The toy robot needs a metal-looking belt with a buckle in relief across the front of its pelvis. It is decoration only, but must stay on in a 0.9 m drop.

Datum: the hip axis, x across, y forward, z up. The torso's front is a bowed wall 1.8 mm thick. On the centreline its face lies at y = 15.5 at z = -2.5, 17.5 at z = 15.5 to 17.3, and 18.5 at z = 22. It falls back 1.5 to 3 mm towards x = ±13 to ±19. Three holes of 2.05 mm run through it along y, at (x, z) = (±9.3, 19.5) and (0, 2).

Keep clear of a raised belly panel on the centreline, 6 mm wide at z = 17 and 10.4 mm at z = 25, and of ribs above z = 26. The thighs sweep past below z = 17, so stay within x = ±17 there. We need 100,000 a year.

The belt has to follow a bowed wall and carry relief, so I mould it in silver-coloured ABS, drawn straight forward. Foil or a printed band would give no depth.

Its back copies the torso's face with 0.1 mm left for cement. The sheet is 1.1 mm thick. The buckle stands 0.7 mm above it, and the small shield a further 0.5 mm, so the steps read as separate pieces.

Three pegs of 1.9 mm go into the 2.05 mm holes and end 0.8 mm past the wall's inside. They set the position while the cement cures. All three lie along the draw and need no slides.

The outline keeps to the room given. A notch in the top edge goes round the belly panel. Two arms reach 22.5 mm to each side, but only above z = 18, over the thighs; lower down the trim narrows to a tab. The gate is on the lower edge.

The model, in CadQuery:

```python
"""Belt trim."""

import math
import cadquery as cq

WALL = 1.8
SEAM = 0.15  # the torso's front half starts this far in front of its parting plane, y = 0
LEAN = 0.03  # draft of the skins, mm a mm
DRAFT = 0.7  # of the pegs, degrees
FAR = 40  # beyond any shell
BOND = 0.1
LEAD_IN = 0.3
PILOT_L = 19
PEG_D = 2.0
BEVEL, TAPER = 0.3, 0.6  # the ends' bevels and lean


def bowed(at, half, flank, facet, edge, crown):
    """A symmetric row: the flank's depth, where the facet ends (across, depth), and the depth in the middle."""
    side = ((half, 0), (half - LEAN * flank, flank), (facet, edge), (0.45 * facet, crown))
    return at, (*((-a, u) for a, u in side), *side[::-1])


TORSO_ROWS = (  # height over the hip, half width, then flank, facet, edge and crown of the chest
    (-13, 9, 3, 6, 6.5, 7.5),
    (-9.5, 15, 7, 11, 10.5, 12),
    (-2.5, 17.3, 10, 13, 14, 15.5),
    (15.5, 17.3, 11, 13.5, 15.5, 17.5),
    (17.3, 25.3, 10, 19, 15, 17.5),
    (22, 25, 9, 19, 15.5, 18.5),
    (28, 30.2, 10, 22, 17, 21),
    (37, 33, 11, 25, 19, 23),
    (49, 36.3, 11, 29, 18.5, 24),
    (65, 31.1, 10, 25, 17, 22),
    (78.5, 26.7, 7, 21, 11.5, 15),
    (81.5, 19.5, 6, 15.5, 9.5, 11.5))
WAIST = range(1, 7)  # the rows around the belt
WAIST_BLEND = (0, 2.5, 0.6, 0.6, 1.2, 0)  # blends at these rows
TORSO_EDGE = (0, 2.5, 2.5, 9)  # blends in the section, from the parting to the crown
RELIEF, SUNK = 0.7, 0.5
BELT = ((4.2, -4), (7.5, -1), (7.5, 7), (12, 11), (13.2, 17.8), (22.5, 18.2), (22.5, 21), (14.5, 21.5), (11.7, 24.5), (6.5, 24.5), (3.9, 15.6))
BUCKLE = ((4.3, 9.8), (6.5, 12), (10.8, 12.3), (12.3, 19), (10.6, 23.2), (7.6, 23.2), (4.9, 14.4))
BELT_SHIELD = ((4, -3), (6.6, -0.5), (6.6, 6.2), (10.3, 10.4), (8.6, 13.4), (4.8, 13.4), (3.1, 11.8))
BELT_T, BELT_PEGS = 1.2, ((-9.3, 19.5), (9.3, 19.5), (0, 2))


def mix(a, b, t):
    return a + (b - a) * t


def rounded(points, backs, closed):
    """Straights and parabolic blends along a polygon; backs: the share of each side that the blends at its start and its end take."""
    count, spans = len(points), []
    for i in range(count if closed else count - 1):
        a, b = points[i], points[(i + 1) % count]
        if backs[i][0]:
            spans.append((mix(a, points[i - 1], backs[i - 1][1]), a, mix(a, b, backs[i][0])))
        spans.append((mix(a, b, backs[i][0]), mix(b, a, backs[i][1])))
    return spans


def mitres(outline):
    """For each corner of a polygon, the step that moves both its sides in by 1."""
    points = [cq.Vector(p.x, p.y, 0) for p in map(cq.Vector, outline)]
    sides = list(zip(points, points[1:] + points[:1]))
    up = cq.Vector(0, 0, math.copysign(1, sum(p.cross(q).z for p, q in sides)))
    normals = [up.cross(b - a).normalized() for a, b in sides]
    return [(m + n) * (1 / (1 + m.dot(n))) for m, n in zip(normals[-1:] + normals, normals)]


def cage():
    """The torso's contours, from the parting outward: each runs up one side of the rows and down the other."""
    rows = [[cq.Vector(at, a, out) for a, out in section] for at, section in (bowed(*row) for row in TORSO_ROWS)]
    levels, flanks = len(rows[0]) // 2, [(row[1] - row[0], row[-2] - row[-1]) for row in rows]
    for end, inner in ((0, 1), (-1, -2)):  # the ends lean in too
        rows[end] = [
            mix(p, q, (2 * LEAN * p.z + BEVEL * (1 < k < 2 * levels - 2)) * TAPER / abs(q.x - p.x))
            for k, (p, q) in enumerate(zip(rows[end], rows[inner]))
        ]
    contours = [[row[k] for row in rows] + [row[-1 - k] for row in rows[::-1]] for k in range(levels)]
    flanks = [low for low, _ in flanks] + [high for _, high in flanks[::-1]]
    for i, (p, way, flank) in enumerate(zip(contours[0], mitres(contours[0]), flanks)):
        if i % len(rows) not in (0, len(rows) - 1):
            contours[1][i] = p + way * abs(flank.y) + cq.Vector(0, 0, flank.z)
    return contours


def spine(contour):
    half = [mix(p, q, 0.5) for p, q in zip(contour[:len(contour) // 2], contour[::-1])]
    half[0], half[-1] = mix(half[0], half[1], 0.25), mix(half[-1], half[-2], 0.25)
    return half + half[::-1]


def sunk(contours, depth):
    """The contours moved in, so that every facet between them sinks by depth."""
    net, count, moved = contours + [spine(contours[-1])], len(contours[0]), []
    for k in range(1, len(contours)):
        moved.append([])
        for i, p in enumerate(net[k]):
            around = (net[k][(i + 1) % count] - p, net[k + 1][i] - p, net[k][i - 1] - p, net[k - 1][i] - p)
            normals = [around[j].cross(around[(j + 1) % 4]).normalized() for j in range(4)]
            step = sum(normals, cq.Vector(0, 0, 0)).normalized()
            for _ in range(12):
                step = step + sum((n * (1 - n.dot(step)) for n in normals), cq.Vector(0, 0, 0)) * 0.4
            moved[-1].append(p - step * depth)
    return [[cq.Vector(p.x, p.y, 0) - way * (LEAN * p.z) for p, way in zip(moved[0], mitres(moved[0]))]] + moved


def rim_blends(rim):
    """What the blends take of each side of the contours around the waist."""
    up = []
    for i, first, second in zip(WAIST, WAIST_BLEND, WAIST_BLEND[1:]):
        length = (rim[i + 1] - rim[i]).Length
        up.append((min(first / length, 0.5), min(second / length, 0.5)))
    return [*up, (0, 0), *(pair[::-1] for pair in up[::-1]), (0, 0)]


def ruled(a, b):
    """The face between two straights or parabolas."""
    return cq.Face.makeRuledSurface(cq.Edge.makeBezier(list(a)), cq.Edge.makeBezier(list(b)))


def parabola(points, t):
    a, b, c = points
    return mix(mix(a, b, t), mix(b, c, t), t)


def patch(net):
    """The face over a net of control points, 2 or 3 each way."""
    if len(net) == 2:
        return ruled(*net)
    if len(net[0]) == 2:
        return ruled(*zip(*net))
    first, last = [row[0] for row in net], [row[-1] for row in net]
    sides = (net[0], last, net[-1][::-1], first[::-1])
    border = cq.Wire.assembleEdges([cq.Edge.makeBezier(list(side)) for side in sides])
    steps = (0.25, 0.5, 0.75)
    inner = [parabola([parabola(row, t) for row in net], s) for s in steps for t in steps]
    return cq.Face.makeNSidedSurface(border.Edges(), inner)


def skin(depth):
    """The torso's front half around the waist, flat on the parting, with its creases blended; depth sinks the surface, or raises it if negative."""
    contours, rows = cage(), len(TORSO_ROWS)
    around = rim_blends(contours[0])
    net, outward = contours + [spine(contours[-1])], []
    for k, (a, b) in enumerate(zip(net, net[1:])):
        length = sum((b[i] - a[i]).Length for i in range(rows)) / rows
        outward.append((
            min(TORSO_EDGE[k] / length, 0.42),
            min(TORSO_EDGE[k + 1] / length, 0.42) if k < len(contours) - 1 else 0,
        ))
    contours = sunk(contours, depth)
    net = contours + [spine(contours[-1])]
    ribs = [
        rounded([cq.Vector(c[i].y, c[i].z, c[i].x) for c in net], outward, False)[:-1]
        for i in (*WAIST, *(2 * rows - 1 - i for i in reversed(WAIST)))
    ]
    for rib in ribs:  # a skin stops at the seam; a room runs on past it
        foot, top = rib[0]
        rib[0] = (mix(foot, top, (-PILOT_L / 2 if depth > 0 else SEAM) / abs(top.y)), top)
    faces = []
    for band in zip(*ribs):
        curves = [rounded(list(points), around, True) for points in zip(*band)]
        faces += [patch(spans) for spans in zip(*curves)]
    top = curves[-1]
    faces += [ruled(a, b[::-1]) for a, b in zip(top[:len(top) // 2 - 1], top[-2::-1])]
    rim = [cq.Edge.makeBezier(list(span)) for span in rounded([rib[0][0] for rib in ribs], around, True)]
    faces.append(cq.Face.makeFromWires(cq.Wire.assembleEdges(rim)))
    return cq.Solid.makeSolid(cq.Shell.makeShell(faces))


def both(half):
    """A whole outline from its right half."""
    return (*half, *((-a, b) for a, b in half[::-1]))


def inset(outline, by):
    """A polygon with each side moved in by so much."""
    return [(x + way.x * by, z + way.y * by) for (x, z), way in zip(outline, mitres(outline))]


def prism(outline, start, end, draft):
    """A polygon extruded along y; it narrows toward the end by the draft, in degrees."""
    narrow = abs(end - start) * math.tan(math.radians(draft))
    wires = [
        cq.Wire.makePolygon([cq.Vector(x, y, z) for x, z in corners], close=True)
        for y, corners in ((start, outline), (end, inset(outline, narrow)))
    ]
    return cq.Solid.makeLoft(wires, True)


def pin(at, d, start, end, tip):
    """A round peg, d across at its end and wider toward its start; tip: a chamfer at the end."""
    root, way = d / 2 + abs(end - start) * math.tan(math.radians(DRAFT)), math.copysign(1, end - start)
    return (
        cq.Workplane("XY", origin=(at[0], 0, at[1]))
        .polyline([(0, start), (root, start), (d / 2, end - way * tip), (d / 2 - tip, end), (0, end)])
        .close()
        .revolve(360, (0, 0, 0), (0, 1, 0))
    )


def raised(outline, height, start=8, draft=2):
    """A panel that stands proud of the torso's skin."""
    return cq.Workplane(obj=prism(outline, start, FAR, draft)).intersect(cq.Workplane(obj=skin(-height)))


def under(room, at):
    """How far from the parting the shell's inside lies at a place."""
    line = cq.Edge.makeLine(cq.Vector(at[0], 0, at[1]), cq.Vector(at[0], FAR, at[1]))
    return max(v.Y for v in line.intersect(room).Vertices())


def trim(outline, thickness, panels, pegs):
    """A cover that lies on the torso's front, with raised panels, and pegs that pass through the wall."""
    cover = raised(inset(outline, -0.2), thickness, 5, 1)
    for panel in panels:
        cover = cover.union(panel)
    cover = cover.cut(cq.Workplane(obj=skin(-BOND)))
    room = skin(WALL)
    for at in pegs:
        inside = under(room, at)
        cover = cover.union(pin(at, PEG_D - 0.1, inside + WALL + 0.8, inside - 0.8, LEAD_IN))
    return cover


panels = [raised(both(BUCKLE), BELT_T + RELIEF), raised(both(BELT_SHIELD), BELT_T + RELIEF + SUNK)]

result = trim(both(BELT), BELT_T, panels, BELT_PEGS)
```
